- Terminal at the end of a row of AA cells in a toy. It takes the current, up to 0.75 A, to a soldered lead.
- One design for both ends of the battery: at one it touches a cell's plus button, at the other it carries a soldered coil spring (5 mm outside, 0.45 mm wire) that pushes with 4 N.
- Datum: the cell's axis at the bay's end wall.
- It is slid in from the open side into a slot 8.8 mm wide and 0.5 mm deep, whose floor is 7.4 mm below the axis. The floor is 1.5 mm thick, with an opening 3.6 mm wide and 1 mm deep at the wall. The lead arrives underneath.
- In front of the slot stand two lips, 6.2 mm apart and 1.6 mm proud of the wall. Only a plus button passes between them.
- It must stay put without a screw. 200,000 a year.

This is a strip job: brass C260, 0.3 mm thick, stamped and nickel-plated. Brass bends and conducts well, and the plating keeps the touching face clean. The lead and the spring are soldered to the nickel, which takes solder with an activated flux.

The plate is 8.6 mm wide, so it slides down the 8.8 mm slot and rests on the floor. A 3.2 mm tag goes on through the opening and is folded 90° underneath, which locks the contact in place. The fold has a 0.6 mm inside radius and leaves a flat leg 3.6 mm long, with a 1 mm eye for the lead.

A pip is pressed up on the cell's axis, 0.7 mm high. It stands 1 mm off the wall, behind the lips' 1.6 mm: a plus button reaches it, and a reversed cell's flat end doesn't. Its base is 4 mm across, which also centres the spring, 4.1 mm inside, for soldering. So one tool makes both ends.

The part in build123d (millimetres):

```python
"""End contact as fitted, with its tag folded. The origin is the cell's axis at the end wall; +Y points to the bay's open side, +Z from the wall to the cell."""

import math
from build123d import *

CELL_PITCH = 14.8
BAY_WALL = 1.5
CONTACT_T = 0.3
CONTACT_W = 8.6
CONTACT_TOP = 2.8
CONTACT_FOOT = CELL_PITCH / 2
CONTACT_TAG_W, CONTACT_TAG_L, CONTACT_BEND, CONTACT_EYE_D, PIP_D, PIP_H = 3.2, 3.6, 0.6, 1, 2.6, 0.7
CONTACT_FOLD = CONTACT_FOOT + BAY_WALL - CONTACT_BEND  # where a tag's bend begins
CONTACT_TIP = CONTACT_FOLD + math.pi / 2 * (CONTACT_BEND + CONTACT_T / 2) + CONTACT_TAG_L
CONTACT_EYE = CONTACT_TIP - 1.6


def whole(half):
    """A symmetric outline, or set of corners, from its +x side."""
    return [*half, *((-p[0], *p[1:]) for p in reversed(half) if p[0])]


def rectangle(u, v, width, height, radius=0):
    return [(u + i * width / 2, v + j * height / 2, radius) for i, j in ((1, -1), (1, 1), (-1, 1), (-1, -1))]


def profile(outline, inset=0):
    """The face inside an outline, with every side moved inward by inset."""
    corners = [Vector(p[0], p[1]) for p in outline]
    sense = math.copysign(1, sum(a.cross(b).Z for a, b in zip(corners, corners[1:] + corners[:1])))
    turns = []
    for k, corner in enumerate(corners):
        come, go = (corner - corners[k - 1]).normalized(), (corners[(k + 1) % len(corners)] - corner).normalized()
        corner += Vector(0, 0, sense).cross(come + go) * (inset / (1 + come.dot(go)))
        radius = outline[k][2] if len(outline[k]) > 2 else 0
        radius = radius and max(radius - inset * sense * math.copysign(1, come.cross(go).Z), 0.1)
        reach = radius * math.tan(math.radians(come.get_angle(go)) / 2)
        turns.append((corner - come * reach, come, corner + go * reach, radius))
    edges = []
    for k, (start, come, end, radius) in enumerate(turns):
        edges.append(Edge.make_line(turns[k - 1][2], start))
        if radius:
            edges.append(Edge.make_tangent_arc(start, come, end))
    return Face(Wire(edges))


def across(y):
    """The sketch plane at y: its x is X, its y is Z, and it faces -Y."""
    return Plane.XZ.offset(-y)


def rod(start, end, d, draft=0.0, mode=Mode.ADD):
    """A round post or hole, d across at start; it narrows toward end."""
    way = Vector(end) - Vector(start)
    plane, lean = Plane(start, z_dir=way), way.length * math.tan(math.radians(draft))
    add(Solid.make_cone(d / 2, d / 2 - lean, way.length, plane) if draft else Solid.make_cylinder(d / 2, way.length, plane), mode=mode)


END_PADS = (0,)


def contact_outline(pads):
    """A contact in the flat: a pad with a tag at each cell, and a strap between two."""
    half, tag, x = CONTACT_W / 2, CONTACT_TAG_W / 2, pads[-1]
    outer = [(tag, -CONTACT_TIP, 0.6), (tag, -CONTACT_FOOT, 0.2), (half, -CONTACT_FOOT, 0.6)]
    inner = [(x - half, 0, 0.6), *((x - u, v, radius) for u, v, radius in reversed(outer))] if x else []
    return whole([*inner, *((x + u, v, radius) for u, v, radius in outer), (x + half, CONTACT_TOP, 1)])


def flat_contact(pads):
    with BuildPart() as blank:
        extrude(profile(contact_outline(pads)), CONTACT_T, (0, 0, 1))
        for x in pads:  # a pip meets the cell's plus button, or centres the spring
            for z, mode in ((CONTACT_T, Mode.ADD), (0, Mode.SUBTRACT)):
                rod((x, 0, z), (x, 0, z + PIP_H), PIP_D + 2 * PIP_H, 45, mode)
        if pads == END_PADS:  # the eye for the lead
            with Locations((0, -CONTACT_EYE)):
                Hole(CONTACT_EYE_D / 2)
    return blank.part


pads = END_PADS

blank, radius = flat_contact(pads), CONTACT_T + CONTACT_BEND
hinge_line, leg = Axis((0, -CONTACT_FOLD, radius), (-1, 0, 0)), CONTACT_TIP - CONTACT_TAG_L
with BuildPart() as contact:
    split(blank, across(-CONTACT_FOLD), Keep.BOTTOM, Mode.ADD)
    for x in pads:
        revolve(across(-CONTACT_FOLD) * profile(rectangle(x, CONTACT_T / 2, CONTACT_TAG_W, CONTACT_T)), hinge_line, 90)
    add((Pos(0, leg - CONTACT_FOLD, 0) * split(blank, across(-leg), mode=Mode.PRIVATE)).rotate(hinge_line, 90))

result = contact.part
```
